This is the front half of the flared skirt that hides a reception robot's column and power parts. Heights are from the floor. At its hem, 242 mm up, the skirt is 392 mm wide and reaches 198 mm in front of the column's axis; at the waist, 935 mm up, it is 244 wide and reaches 118. It meets a plain back half in the plane through that axis, and a waist band whose lower edge runs at 982 mm at the sides and dips to 938 in the middle. A sensor holder 24.8 mm wide and 51.4 high, with round ends, looks straight ahead through it at 296 mm. Luggage and shoes will hit it, and no fastener may show. 100 a year.

A panel 740 mm tall at 100 a year calls for vacuum forming: one cheap tool, then a router for the edges and the window. I use ABS with a 2.6 mm wall, painted white.

The panel is widest at the seam and leans in from there by 2°, so it lifts off the tool.

A large smooth front would drum and dent. Twenty shallow grooves, 27 mm apart and 2.6 mm deep, make the wall about 2.5 times as stiff against bending round the body. They fade to nothing toward the sides, so the seam meets the plain back half cleanly.

The window is 0.2 mm larger than the holder along its sides and 0.4 at its ends, for paint and glue. There are no screw holes: whatever holds the panel is bonded inside.

The model, in FreeCAD:

```python
"""Skirt front."""

import math
import FreeCAD as App
import Part
from FreeCAD import Vector

TORSO = ((242, 196, -198, 198, 7.5), (285, 188, -190, 190, 6.5), (380, 173, -175, 175, 4.6), (456, 161, -162, 162, 3.6), (532, 148, -149, 149, 3),
         (608, 136, -137, 137, 2.6), (710, 126, -126, 126, 2.3), (805, 122, -120, 120, 2.2), (935, 122, -118, 117, 2.2), (1020, 124, -119, 115, 2.2),
         (1090, 132, -124, 111, 2.3), (1165, 142, -129, 106, 2.4), (1220, 153, -128, 101, 2.35), (1267, 163, -118, 97, 2.2), (1300, 160, -102, 91, 2.1),
         (1325, 132, -84, 83, 2.1), (1347, 99, -64, 72, 2.1), (1363, 68, -48, 60, 2))
SHELL_WALL = 2.6
FORM_DRAFT = 2
SEAM = 0.2
BOND = 0.1
RIB_FIRST, RIB_PITCH, RIB_COUNT, RIB_DEPTH = 365, 27, 20, 2.6
HEM_Z, CHEST_TOP = TORSO[0][0], TORSO[-1][0]
BAND_LOW = (938, 982)
BAND_SPAN = 115
SONAR_PLACES = ((-120.5, 1009), (-193.5, 296))
SONAR_WINDOW = (25.2, 52.2)
HALF_POINTS = 32


def block(x, y, z):
    """A box between the given pairs of coordinates."""
    return Part.makeBox(abs(x[1] - x[0]), abs(y[1] - y[0]), abs(z[1] - z[0]), Vector(min(x), min(y), min(z)))


def blend(rows, z):
    """The row at height z, on curves that pass through the given rows and never overshoot them."""
    k = min(max(sum(r[0] <= z for r in rows) - 1, 0), len(rows) - 2)
    rate = lambda i: [(b - a) / (rows[i + 1][0] - rows[i][0]) for a, b in zip(rows[i], rows[i + 1])]
    slope = lambda i: [2 * p * q / (p + q) if p * q > 0 else 0 for p, q in zip(rate(max(i - 1, 0)), rate(min(i, len(rows) - 2)))]
    h = rows[k + 1][0] - rows[k][0]
    t = min(max((z - rows[k][0]) / h, 0), 1)
    past = z - rows[k][0] - t * h
    return [(1 + 2 * t) * (1 - t) ** 2 * a + t * (1 - t) ** 2 * h * p + t * t * (3 - 2 * t) * b + t * t * (t - 1) * h * q + past * (q if t else p)
            for a, b, p, q in zip(rows[k], rows[k + 1], slope(k), slope(k + 1))]


def rib(z, turn):
    """How deep the skirt is drawn in between its ribs, which fade toward the sides."""
    count, fade = (z - RIB_FIRST) / RIB_PITCH, min(max(-math.sin(turn), 0) / 0.6, 1)
    return RIB_DEPTH * math.sin(math.pi * count) ** 2 * fade ** 2 * (3 - 2 * fade) if 0 < count < RIB_COUNT else 0


def skin_point(rows, z, turn):
    """The torso is widest at y = 0, where its halves part, and leans in from there by the draft."""
    _, half, front, back, n = blend(rows, z)
    lean, sunk = math.tan(math.radians(FORM_DRAFT)), rib(z, turn)
    c, s = math.cos(turn), math.sin(turn)
    r = (abs(c) ** n + abs(s) ** n) ** (-1 / n)
    y = r * s * (back if s > 0 else -front)
    return Vector(r * c * (half - lean * abs(y) * abs(r * c) ** 2) - sunk * c, y - sunk * s, z)


def skin_normal(rows, z, turn):
    along = skin_point(rows, z, turn + 1e-3) - skin_point(rows, z, turn - 1e-3)
    return along.cross(skin_point(rows, z + 0.1, turn) - skin_point(rows, z - 0.1, turn)).normalize()


def under_skin(rows, z, turn, wall):
    """The point at height z that lies a wall's thickness under the skin."""
    at, out = z, Vector()
    for _ in range(3 if wall else 0):
        out = skin_normal(rows, at, turn)
        at = z + wall * out.z
    p = skin_point(rows, at, turn) - out * wall
    return Vector(p.x, p.y, z)


def half_section(rows, z, wall, side, count=HALF_POINTS):
    """Points round the front (-1) or back (1) of the torso, closer together at the corners."""
    turns = [math.pi * (k / count + (side < 0)) for k in range(count + 1)]
    points = [under_skin(rows, z, t + math.sin(4 * t) / 12, wall) for t in turns]
    return [Vector(p.x, 0, z) if k in (0, count) else p for k, p in enumerate(points)]


def body(rows, wall, z0, z1, step, side):
    """The solid under the skin between two heights: its front (-1) or back (1) half."""
    levels, wires = max(round((z1 - z0) / step), 4), []
    for k in range(levels + 1):
        points = half_section(rows, z0 + (z1 - z0) * k / levels, wall, side)
        curve = Part.BSplineCurve()
        curve.interpolate(Points=points, Parameters=[float(i) for i in range(HALF_POINTS + 1)])
        wires.append(Part.Wire([curve.toShape(), Part.makeLine(points[-1], points[0])]))
    return Part.makeLoft(wires, True, False, False, 8)


def torso_shell(side, z0, z1, step):
    shell = body(TORSO, 0, z0, z1, step, side)
    shell = shell.cut(block((-300, 300), (-side, side * SEAM), (0, 2000)))
    shell = shell.cut(body(TORSO, SHELL_WALL, z0 - 1, z1 + 1, step, side))
    return shell.common(block((-300, 300), (-300, 300), (HEM_Z, CHEST_TOP)))


def band_edge(heights, to, shift=0):
    """Seen from the front: all between an edge of the waist band, which dips in the middle, and the height 'to'."""
    low, high = heights[0] + shift, heights[1] + shift
    knee = (0.84 * BAND_SPAN, low + 0.84 * (high - low))
    # The upper arcs end level, at the full span
    turn = math.atan2(high - knee[1], BAND_SPAN - knee[0])
    radius = math.hypot(BAND_SPAN - knee[0], high - knee[1]) / (2 * math.sin(turn))
    middle = (BAND_SPAN - radius * math.sin(turn), high - radius * (1 - math.cos(turn)))

    def at(x, z):
        return Vector(x, 0, z)

    dip = Part.Arc(at(-knee[0], knee[1]), at(0, low), at(*knee)).toShape()
    right = Part.Arc(at(*knee), at(*middle), at(BAND_SPAN, high)).toShape()
    left = Part.Arc(at(-BAND_SPAN, high), at(-middle[0], middle[1]), at(-knee[0], knee[1])).toShape()
    outline = Part.makePolygon([at(BAND_SPAN, high), at(250, high), at(250, to), at(-250, to), at(-250, high), at(-BAND_SPAN, high)])
    return Part.Face(Part.Wire([dip, right] + outline.Edges + [left]))


def sonar_window(place):
    width, length = SONAR_WINDOW
    r, y, z = width / 2, -60, place[1]
    low, high = z - length / 2 + r, z + length / 2 - r
    return Part.Face(Part.Wire([
        Part.makeLine(Vector(r, y, low), Vector(r, y, high)),
        Part.Arc(Vector(r, y, high), Vector(0, y, high + r), Vector(-r, y, high)).toShape(),
        Part.makeLine(Vector(-r, y, high), Vector(-r, y, low)),
        Part.Arc(Vector(-r, y, low), Vector(0, y, low - r), Vector(r, y, low)).toShape(),
    ]))


skirt = torso_shell(-1, HEM_Z - 22, BAND_LOW[1] + 4, RIB_PITCH / 5)
skirt = skirt.cut(band_edge(BAND_LOW, 1100, -BOND).extrude(Vector(0, -250, 0)))
skirt = skirt.cut(sonar_window(SONAR_PLACES[1]).extrude(Vector(0, -200, 0)))

result = skirt
Part.show(result)
```
